- Joins four guide blocks to the arm that lifts a powder piston.
- Datum: the plane of the blocks' faces, the middle between the rails, and the arm's underside as height 0. Left and right are as seen from the rails, looking toward the arm.
- Blocks: 32 wide and 42 mm long, at 52 mm left and right, heights 22 and 74. Each has four M3 threads, 25 mm apart across and 20 mm along. The left rail is the reference for straightness.
- Arm: its end face is 68 wide and 30 mm high; it may be tapped, and must go back in the same place after removal.
- A ball nut leaves 16 mm in front of the blocks.
- At the top of travel a fixed bracket, 60 mm wide, hangs in the middle with its underside at height 45. A 15 mm buffer is under it.
- Tilting moment: 78 N m.
- Fine powder about; 120 a year.

The upper blocks reach to a height of 95 mm, but in the middle only 30 mm is free below bracket and buffer. So the saddle is a U: a bridge 30 mm high behind the arm, and two legs that pass the bracket with 4 mm to spare each side.

It is milled from 16 mm 6061 plate, down to 12 mm and, at the ledge, 14 mm. A 2 mm ledge along the left edge bears on the reference blocks, and is cut in the same set-up as their seat. Two dowel holes put the arm back in place. Screw heads are sunk from both sides.

The moment loads each block with 78 / 0.052 / 2 = 750 N. The upper one bends its leg 42 mm away, at the lower block's top screws. With 25 mm of width left there, that is 31,500 / (25 × 12²/6) = 53 MPa, well under the alloy's yield.

The part in FreeCAD (millimetres):

```python
"""Lift saddle.

x = 0 is the piston's axis, and the blocks' faces lie at x = 144. y = 0 is the middle between the rails, with the left rail at y = -52.
z = 0 is the arm's underside.
"""

import math
import FreeCAD as App
import Part
from FreeCAD import Vector

X = Vector(1, 0, 0)


class Bolts:
    """A screwed joint: its screws, their places on the joint face, the way they go in, and the length they clamp."""

    def __init__(self, d, points, way, grip):
        self.d = d
        self.points = points
        self.way = way
        self.grip = grip


def span(size, middle=0):
    return middle - size / 2, middle + size / 2


def mid(ends):
    return (ends[0] + ends[1]) / 2


def length_of(ends):
    return ends[1] - ends[0]


CLEARANCE = {3: 3.4, 4: 4.5, 5: 5.5, 6: 6.6, 8: 9}
CAP_HEAD = {3: 5.5, 4: 7, 5: 8.5, 6: 10, 8: 13}
SLIP = 0.03
RAIL_HEIGHT = 16
BLOCK_WIDTH = 32
LIFT_X = (160, 175)
LIFT_WIDTH = 144
SADDLE_X = (LIFT_X[0] - RAIL_HEIGHT - 12, LIFT_X[0] - RAIL_HEIGHT)
SADDLE_HEIGHT = 96
ARM = 30
LIFT_RAIL_Y = span(104)
LIFT_BLOCK_Z = (22, 74)
JOINT_DOWEL = 5
ARM_DOWELS = [Vector(SADDLE_X[0], y, 20) for y in span(32)]
SADDLE_LEDGE = ((SADDLE_X[1], SADDLE_X[1] + 2), (-LIFT_WIDTH / 2, LIFT_RAIL_Y[0] - BLOCK_WIDTH / 2))  # bears on the datum rail's blocks
LIFT_BLOCK_BOLTS = Bolts(3, [Vector(SADDLE_X[1], y, z)
                             for rail_y in LIFT_RAIL_Y for block_z in LIFT_BLOCK_Z
                             for z in span(20, block_z) for y in span(25, rail_y)], X, 8.5)
ARM_BOLTS = Bolts(6, [Vector(SADDLE_X[0], y, z) for y in span(54) for z in span(16, ARM / 2)], -X, 5.5)


def prism(ends, corners):
    """Extrudes an outline of corners (y, z) or (y, z, radius) between two levels of x."""
    points = [Vector(ends[0], c[0], c[1]) for c in corners]
    solid = Part.Face(Part.makePolygon(points + points[:1])).extrude(X * length_of(ends))
    for radius in sorted({c[2] for c in corners if len(c) == 3}):
        middles = [Vector(mid(ends), c[0], c[1]) for c in corners if len(c) == 3 and c[2] == radius]
        edges = [e for e in solid.Edges if any(e.CenterOfMass.distanceToPoint(m) < 0.01 for m in middles)]
        solid = solid.makeFillet(radius, edges)
    return solid


def block(x, y, z):
    """A box between three pairs of levels."""
    return Part.makeBox(length_of(x), length_of(y), length_of(z), Vector(x[0], y[0], z[0]))


def holes(d, points, way, depth):
    return [Part.makeCylinder(d / 2, depth, p, way) for p in points]


def bored(d, points, way, depth, lead=0.5, angle=45):
    """Seats with a lead-in."""
    wide = d / 2 + lead * math.tan(math.radians(angle))
    return holes(d, points, way, depth) + [Part.makeCone(wide, d / 2, lead, p, way) for p in points]


def cleared(bolts, counterbore):
    """The clearance holes of a joint, with their counterbores."""
    heads = [p - bolts.way * bolts.grip for p in bolts.points]
    return (holes(CLEARANCE[bolts.d], heads, bolts.way, bolts.grip)
            + holes(CAP_HEAD[bolts.d] + 1, heads, -bolts.way, counterbore))


half = LIFT_WIDTH / 2
part = prism(SADDLE_X, [(-half, 0), (half, 0), (half, SADDLE_HEIGHT, 4), (34, SADDLE_HEIGHT, 4), (34, ARM, 6.5), (-34, ARM, 6.5),
                        (-34, SADDLE_HEIGHT, 4), (-half, SADDLE_HEIGHT)])
part = part.fuse(block(*SADDLE_LEDGE, (0, SADDLE_HEIGHT))).removeSplitter()
for tool in (bored(JOINT_DOWEL + SLIP, ARM_DOWELS, X, length_of(SADDLE_X))
             + cleared(LIFT_BLOCK_BOLTS, 4)
             + cleared(ARM_BOLTS, 7)):
    part = part.cut(tool)

result = part.removeSplitter()
Part.show(result)
```
